The small locker doors of a delivery robot are steel pans with a 1 mm skin. An open door is held only by its hinge and by a stay at its top edge, so a push on the lower free corner twists it. A stiffener is needed inside. Widths count from the hinge axis, depths from the skin's inner face.
- The height between the door's top and bottom flanges is 170.5 mm; the flanges are 19 mm deep inside, with 1 mm bend radii at the skin.
- The stay's pivot is at 145 mm. The stay sweeps from there toward the hinge.
- The lock's striker begins at 325 mm, and the free edge is at 351 mm.
- Worst push: 50 N on the lower free corner.
- The outside of the door must stay smooth, and goods lie behind it.
- 1600 a year.

What the door lacks is stiffness from bottom to top, so the rib stands upright between the flanges. It is a hat section folded from 1 mm DC01, 24 mm wide and 12 mm high, with two 11 mm lips for welding to the skin. Skin and hat together form a closed box. The rib's middle stands at 225 mm, so that its lips, from 202 to 248 mm, clear both the stay and the striker.

In bending the rib carries at most 50 N × 172 mm = 8.6 N m. With a strip of skin 46 mm wide, the section modulus is about 320 mm³, which gives 27 MPa. That strip of skin alone has under 8 mm³.

The hinge takes no moment about its own axis, so the push also sends 50 N × 351 mm = 17.6 N m up to the stay as twist. If the box takes it all, its 1 mm walls enclose 23 × 12 = 276 mm² at mid-thickness, and the shear in them is 17,600 / (2 × 276 × 1) = 32 MPa. Together with the bending that is about 61 MPa, well below the 140 MPa at which the softest DC01 yields.

At 12 mm high it stays inside the 19 mm flanges, clear of the goods. It is 170.3 mm long, so that its ends meet both flanges and can be welded there. The last 2 mm of the lips and of the foot of the webs are cut away to clear the door's bends.

The part in build123d (millimetres):

```python
"""Short door rib.

x = 0 lies on the skin's inner face, and the rib stands toward -x. y = 0 is the rib's middle, 225 mm from the hinge axis, and z = 0 is half-way up the door.
"""

from build123d import *

SEAM = 0.2  # gaps at the two welded ends, taken together
SIDES = (1, -1)  # upper end, lower end
T = 1  # sheet of door and rib
SHORT = 177
DOOR_GAP = 4.5
DOOR_RIB_W = 24
DOOR_RIB_H = 12
DOOR_RIB_LIP = 11


def folded(points, t):
    """Section of a folded sheet. One face runs through the points, the metal lies on their left, inside radii are t."""
    points = [Vector(p) for p in points]
    ways = [(b - a).normalized() for a, b in zip(points, points[1:])]
    lefts = [way.rotate(Axis.Z, 90) for way in ways]
    mitres = [lefts[0], *((a + b) / (1 + a.dot(b)) for a, b in zip(lefts, lefts[1:])), lefts[-1]]
    far = [p + m * t for p, m in zip(points, mitres)]
    with BuildSketch() as section:
        Polygon(*points, *reversed(far), align=None)
        for k in range(1, len(ways)):
            outer, inner = (points[k], far[k]) if ways[k - 1].cross(ways[k]).Z > 0 else (far[k], points[k])
            for corner, radius in ((outer, 2 * t), (inner, t)):
                fillet(section.vertices().sort_by_distance(corner)[0], radius)
    return section.sketch


def block(x0, x1, y0, y1, z0, z1, mode=Mode.ADD):
    with Locations(((x0 + x1) / 2, (y0 + y1) / 2, (z0 + z1) / 2)):
        Box(abs(x1 - x0), abs(y1 - y0), abs(z1 - z0), mode=mode)


pitch = SHORT

half, web, crown = (pitch - DOOR_GAP - SEAM) / 2 - T, DOOR_RIB_W / 2 - T, T - DOOR_RIB_H
lip = DOOR_RIB_W / 2 + DOOR_RIB_LIP
with BuildPart() as rib:
    extrude(folded([(0, -lip), (0, -web), (crown, -web), (crown, web), (0, web), (0, lip)], T), amount=half, both=True)
    for s in SIDES:
        block(-3 * T, 0, -lip, lip, s * (half - 2 * T), s * half, Mode.SUBTRACT)

result = rib.part
```
